Background: a stack of 230 electrolysis cells is fed with 5,150 A at its sliding end, which stands at 414 V against earth. This plate spreads the current over the first cell. Positions are in mm from the stack's axis, y upward.

- The first cell's rubber frame, Ø1,900 with its sealing face within Ø1,840, is pressed on with 930 kN. The plate must centre it by its recess: 3 deep, 24-sided with 890 corner radius, cut off above y 715, and notched at the foot, 220 wide up to y −765 and 41 wide up to y −729.
- The frame's gas ducts, from y 735 upward, and lye ducts, 80 square at (±50, −825), end here and must be shut.
- An electrode is welded on, 16 in front of the recess's floor, within x ±815 and y −730 to 670. Gas rises behind it.
- A flexible copper link, 120 wide, is bolted to the cell side with M12 at x 780 and 820, y −969 and −1,029.
- Insulating resin is cast round back and rim.
- Earthed steel tie rods, Ø48, pass the plate at (515, −892) and (1,030, 0).
- Lye at 80 °C wets the front.
- 20 plates a year.

The frame can only be centred by its recess, so a spigot 3 high, of the same outline, stands on the plate's face. It stops 20 short of every duct. The flat face beyond it shuts the ducts, and the frame seals there.

Disc and lug are 20 thick, milled in one piece with the spigot and ribs from S235. Nickel plating protects the steel from the lye. Where the current leaves the link, the lug is 377 wide, which gives 5,150 / (377 × 20) = 0.68 A/mm².

Five upright ribs, 30 wide, rise 16 above the spigot and hold the electrode. Their crests add up to 138,000 mm², so the ribs carry the current at 0.04 A/mm², and the gas rises freely between them.

The link's holes are tapped M12 in the plate. Nuts at the back would stand in the resin that insulates the live plate. The holes go right through, since the link's bolts reach 17 deep, and a blind hole in 20 would leave the tap no room to run out. Open at the back, they would fill with resin, so greased M12 × 20 screws plug them from the cell side while it is cast. These end flush with the back, which leaves the resin its full thickness there, and come out once it has set.

The part in FreeCAD (millimetres):

```python
"""Anode terminal plate."""

import math

import FreeCAD as App
import Part
from FreeCAD import Vector

Z = Vector(0, 0, 1)
WELD_GAP = 0.2  # play in the small notch of the recess
STACK_PLINTH = (1310, 14020, 5230, 7970, 640)  # x0, x1, y0, y1, top
FRAME_D = 1840
PLATE_R, RIM_SIDES, PLATE_TOP, PLATE_NOTCH = 890, 24, 715, (220, 765)  # outline of the frame's recess, which is cut back at the ducts
WINDOW_BOTTOM, WINDOW_TOP = -730, 670
WINDOW_MIDDLE = (WINDOW_BOTTOM + WINDOW_TOP) / 2
PLATE_T = 3
PLATE_GRIP = 0.3  # the recess, and the spigot with it, lies so far inside that outline
SPACER_H, SPACER_FOOT, SPACER_TOP, SPACER_PITCH = 16, 140, 30, 180  # upright ribs feed the electrodes
SPACER_RUNS = [*3 * [(WINDOW_MIDDLE, 1340)], (15, 1040), (0, 560)]  # y of their middle, and their length plus 110, from the middle rib outward
STRAP_W, STRAP_DROP = 40, 712  # for the width and the top of the recess's small notch
LEAF_Z = PLATE_T / 2 + SPACER_H
AXIS_Z = 1815
TERMINAL_T = 20
SILL_T = 40
SILL_Z = STACK_PLINTH[4]
SILL_TOP = SILL_Z + SILL_T
BAR_W = 120
BAR_Z = SILL_TOP + 76 + 60
BAR_START = 760
BAR_HOLES = [(along, across) for along in (20, 60) for across in (-30, 30)]  # tapped M12 right through; greased screws plug them while the resin is cast
LUG_FOOT = BAR_Z - BAR_W / 2 - AXIS_Z
TERMINAL_LUG = [(540, -720), (600, LUG_FOOT), (BAR_START + 140, LUG_FOOT), (1020, -800), (1020, -400), (880, -200)]  # between two tie rods


def prism(points, z, height):
    """An upright prism on the outline (x, y), from z upward."""
    corners = [Vector(x, y, z) for x, y in points]
    return Part.Face(Part.makePolygon(corners + corners[:1])).extrude(Z * height)


def drill(shape, holes, z, depth):
    """Upright holes (x, y, d) from z upward."""
    return shape.cut([Part.makeCylinder(d / 2, depth, Vector(x, y, z)) for x, y, d in holes])


def oblong(length, width):
    return [(-length / 2, -width / 2), (length / 2, -width / 2), (length / 2, width / 2), (-length / 2, width / 2)]


def bipolar_plate(z, play=0):
    """The spigot, from z upward, on the outline of the frame's recess. Its notches stay open for the frame's rubber."""
    step = 2 * math.pi / RIM_SIDES
    r = PLATE_R + play / math.cos(step / 2)
    rim = prism([(r * math.cos(k * step), r * math.sin(k * step)) for k in range(RIM_SIDES)], z, PLATE_T)
    cuts = [Part.makeBox(FRAME_D, FRAME_D, PLATE_T, Vector(-FRAME_D / 2, PLATE_TOP + play, z))]
    for width, drop in (PLATE_NOTCH, (STRAP_W + WELD_GAP, STRAP_DROP + LEAF_Z - WELD_GAP / 2)):
        w = width - 2 * play
        cuts.append(Part.makeBox(w, FRAME_D, PLATE_T, Vector(-w / 2, -drop - play - FRAME_D, z)))
    return rim.cut(cuts)


def spacers(side):
    """Middle (x, y) of every second rib place, and the rib's length plus 110. Side 1 gives the five ribs of this plate."""
    return [(k * SPACER_PITCH, *SPACER_RUNS[abs(k)]) for k in range(1 - len(SPACER_RUNS), len(SPACER_RUNS)) if (-1) ** k == side]


def spacer_crests():
    """The outlines on which an end electrode is welded."""
    return [[(x + dx, y + dy) for dx, dy in oblong(SPACER_TOP, length - SPACER_FOOT + SPACER_TOP)] for x, y, length in spacers(1)]


def terminal_sheet(thickness):
    """A disc with the busbar's lug, which fans the current out into it."""
    disc = Part.makeCylinder(FRAME_D / 2, thickness)
    return disc.fuse(prism(TERMINAL_LUG, 0, thickness)).removeSplitter()


spacer_height = SPACER_H + PLATE_T

part = terminal_sheet(TERMINAL_T)
part = part.fuse(bipolar_plate(TERMINAL_T, -PLATE_GRIP))
part = part.fuse([prism(crest, TERMINAL_T, spacer_height) for crest in spacer_crests()])
part = drill(part, [(BAR_START + along, BAR_Z - AXIS_Z + across, 12) for along, across in BAR_HOLES], 0, TERMINAL_T)

result = part.removeSplitter()
Part.show(result)
```
